A printed plastic link needs a firm metal seat for the pivot screw at its elbow; the next link turns on that screw.

Datum: the plane midway between the two links, z toward the next link, in mm.
- Own link: face at z = −0.5, with a reamed 10.0 hole down to z = −8.5, where the cone left by the drill's 118° point, still 8.3 across at z = −9, runs into a hexagonal pocket 8.2 across flats. The face has room for 16.6 across.
- Pivot screw: 6 mm shoulder ending at z = −7.5, then an M5 thread.
- Locknut: 8 across flats, face at z = −9, tightened with 1.5 N m. It must not squeeze the plastic.
- Next link's bearing: face at z = 0.5, inner ring 6 to 8.2 across. The outer ring must turn freely.
- Load: 5 N sideways on a 147 mm lever, 0.74 N m, or 55 N across the pivot.
- Bonded in place with epoxy. 150 a year.

The nut's pull has to stay in metal. The 6 mm bore therefore ends in a 1.5 mm floor with a 5.1 mm hole: the screw's shoulder lands on one side, the nut on the other. The bush's end tapers at 45° to 8 mm, which lets it reach out of the round seat into the hexagonal pocket, so the nut's pull never reaches the plastic.

The shank is 9.95 mm, which leaves 0.05 mm on the diameter for epoxy.

A flange 16 mm across and 0.5 mm thick spreads the tilting load over the link's face. If its bonded ring took all 0.74 N m, the plastic would see about 2 MPa. Beyond it, a nose 7.8 mm across and 0.5 mm high meets only the bearing's inner ring.

All of it is round about one axis, so it is turned from bar. C360 brass cuts cleanly and doesn't rust.

The part in CadQuery (millimetres):

```python
"""Elbow bush."""

import cadquery as cq

LINK_GAP = 0.5  # from the middle plane to the links on either side
PIVOT_D = 6
ELBOW_SHOULDER = 30
ELBOW_HEAD_AT = 22.5
ELBOW_FLANGE_D = 16  # the brass ring between upper arm and forearm
ELBOW_SEAT_D = 10
BOND_GAP = 0.05
BUSH_NOSE_D, BUSH_TAIL_D, BUSH_FLOOR, BUSH_HOLE, BUSH_EDGE = 7.8, 8, 1.5, 5.1, 0.2
ELBOW_NUT_AT = ELBOW_SHOULDER - ELBOW_HEAD_AT + BUSH_FLOOR

seat_d = ELBOW_SEAT_D
flange_d = ELBOW_FLANGE_D
length = ELBOW_NUT_AT

r, nose, tail, floor = (seat_d - BOND_GAP) / 2, BUSH_NOSE_D / 2, BUSH_TAIL_D / 2, BUSH_FLOOR - length

result = (
    cq.Workplane("XZ")
    .polyline([
        (0, LINK_GAP),
        (0, -length),
        (tail, -length),
        (r, r - tail - length),
        (r, -LINK_GAP),
        (flange_d / 2, -LINK_GAP),
        (flange_d / 2, 0),
        (nose, 0),
        (nose, LINK_GAP),
    ])
    .close()
    .revolve(360, (0, 0), (0, 1))
    .faces(">Z")
    .workplane(origin=(0, 0, LINK_GAP))
    .cboreHole(BUSH_HOLE, PIVOT_D, LINK_GAP - floor)
    .faces(">Z")
    .edges(cq.selectors.RadiusNthSelector(0))
    .chamfer(BUSH_EDGE)
)
```
